A tiny servo motor needs its first gear, the one that sits on the motor's shaft. Heights are from the motor's front face.

1. Shaft: Ø0.8 mm, tip at 2.6 mm, with a straight knurl of Ø0.86 from 1.6 to 2.4 mm. The motor's nose ends at 0.5 mm.
2. Mating wheel: 22 teeth, module 0.2, 20° pressure angle, profile shift -0.4, tip Ø4.64, face from 1.8 to 2.4 mm, axis 3.1 mm away. Backlash of the pair is 0.04 mm.
3. Up to 1.3 mm high the shaft stands in a Ø2.9 hole; the gear must pass through it with the motor.
4. Load: 0.39 mN·m stalled and 24,000 rpm at 4.8 V, a quarter more of each at 6 V; both directions, greased.
5. It must not slip on the shaft.
6. 200,000 a year at toy cost.

Centre distance and mate leave one tooth count: 2 × 3.1 / 0.2 - 22 = 9. So few teeth would be undercut, so I shift the profile by +0.4, which matches the wheel's -0.4, and take the tips to 2.32 mm.

The tooth force is only about 0.54 N even when stalled at 6 V (1.25 × 0.39 mN·m on a pitch radius of 0.9 mm), so moulded PA6 is strong enough and runs quietly at this speed. A cut brass pinion would cost more for strength that isn't needed.

The bore is 0.78 mm, tight on the plain shaft, and the knurl bites into it so that it can't turn. About 0.3 mm of nylon remains between knurl and tooth roots. The end that meets the shaft first has a 0.1 mm chamfer.

At 1.2 mm long the pinion reaches from 1.4 mm to the shaft's tip. It overlaps the wheel at both ends, so a small error in pressing depth doesn't narrow the mesh.

The part in FreeCAD (millimetres):

```python
"""Motor pinion; z = 0 is its end toward the motor, 1.4 mm above the motor's front face."""

import FreeCAD as App
import Part
from FreeCAD import Vector
from math import acos, cos, degrees, hypot, radians, sin, sqrt, tan

PRESS = 0.02  # on the diameter, steel shaft in moulded bore; the shaft's knurl keeps the pinion from turning
STAGES = [
    (9, 22, 0.2, 0.4, 2.32, 4.64, 0.6, 0.04),
    (8, 32, 0.2, 0.5, 2.14, 6.6, 0.6, 0.03),
    (9, 33, 0.2, 0.4, 2.34, 6.8, 1, 0.02),
    (8, 20, 0.3, 0.3, 3.17, 6.3, 1.6, 0.02),
    (8, 20, 0.3, 0.2, 3.15, 6.32, 2.9, 0.01),
]
PINION_TEETH, WHEEL_TEETH, MODULE, SHIFT, PINION_TIP_D, WHEEL_TIP_D, FACE, BACKLASH = zip(*STAGES)
CENTRES = [module * (pinion + wheel) / 2 for pinion, wheel, module, *_ in STAGES]
PRESSURE_ANGLE = 20
TIP_CLEARANCE = 0.25  # in modules
MOTOR_PINION_L = 1.2
PIN_CHAMFER = 0.1
MOTOR_SHAFT_D = 0.8


def polar(radius, angle):
    return Vector(radius * cos(radians(angle)), radius * sin(radians(angle)), 0)


def half_tooth(stage, teeth, shift, r):
    """Half the angle that an involute tooth fills at radius r."""
    pitch_r, pressure = teeth * MODULE[stage] / 2, radians(PRESSURE_ANGLE)
    thickness = MODULE[stage] * (radians(90) + 2 * shift * tan(pressure)) - BACKLASH[stage] / 2
    roll = acos(pitch_r * cos(pressure) / r)
    return degrees(thickness / (2 * pitch_r) + tan(pressure) - pressure - tan(roll) + roll)


def tooth_plan(stage, teeth, shift, tip_r, mate_teeth, mate_r):
    """Involute spur gear with one tooth on +X; under the working flank it follows the path of the mate's tip, and ends in a round root."""
    centres, pressure, step, ratio = CENTRES[stage], radians(PRESSURE_ANGLE), 360 / teeth, mate_teeth / teeth
    base_r = teeth * MODULE[stage] / 2 * cos(pressure)
    start_r = hypot(base_r, centres * sin(pressure) - sqrt(mate_r ** 2 - (base_r * ratio) ** 2))
    deep_r = centres - mate_r
    root_r = deep_r - TIP_CLEARANCE * MODULE[stage]

    def root_point(share):
        r = deep_r + share * (start_r - deep_r)
        here, there = (acos((centres ** 2 + a ** 2 - b ** 2) / (2 * centres * a)) for a, b in ((r, mate_r), (mate_r, r)))
        swept = degrees(abs(here - there * ratio) + BACKLASH[stage] / (2 * r)) + ratio * half_tooth(stage, mate_teeth, -shift, mate_r)
        return r, step / 2 - swept

    flank = [start_r + (tip_r - start_r) * (n / 4) ** 2 for n in range(5)]
    points = [root_point(0.3), root_point(0.6), *[(r, half_tooth(stage, teeth, shift, r)) for r in flank]]
    # one tooth: up one flank, over the tip, down the other flank, through the root
    tooth = [(r, -angle) for r, angle in points] + [(tip_r, 0)] + points[::-1] + [(root_r, step / 2)]
    outline = [polar(r, k * step + angle) for k in range(teeth) for r, angle in tooth]
    outline.append(outline[0])
    arcs = [Part.Arc(*outline[n:n + 3]).toShape() for n in range(0, len(outline) - 1, 2)]
    return Part.Face(Part.Wire(arcs))


def pinion_plan(stage):
    return tooth_plan(stage, PINION_TEETH[stage], SHIFT[stage], PINION_TIP_D[stage] / 2, WHEEL_TEETH[stage], WHEEL_TIP_D[stage] / 2)


def rims(part, z, radius):
    """The circular edges of that radius round the Z axis at height z."""
    return [
        e for e in part.Edges
        if isinstance(e.Curve, Part.Circle)
        and abs(e.Curve.Radius - radius) < 0.01
        and (e.Curve.Center - Vector(0, 0, z)).Length < 0.001
    ]


pinion = pinion_plan(0).extrude(Vector(0, 0, MOTOR_PINION_L))
pinion = pinion.cut(Part.makeCylinder((MOTOR_SHAFT_D - PRESS) / 2, MOTOR_PINION_L))
pinion = pinion.makeChamfer(PIN_CHAMFER, rims(pinion, 0, (MOTOR_SHAFT_D - PRESS) / 2))

result = pinion
Part.show(result)
```
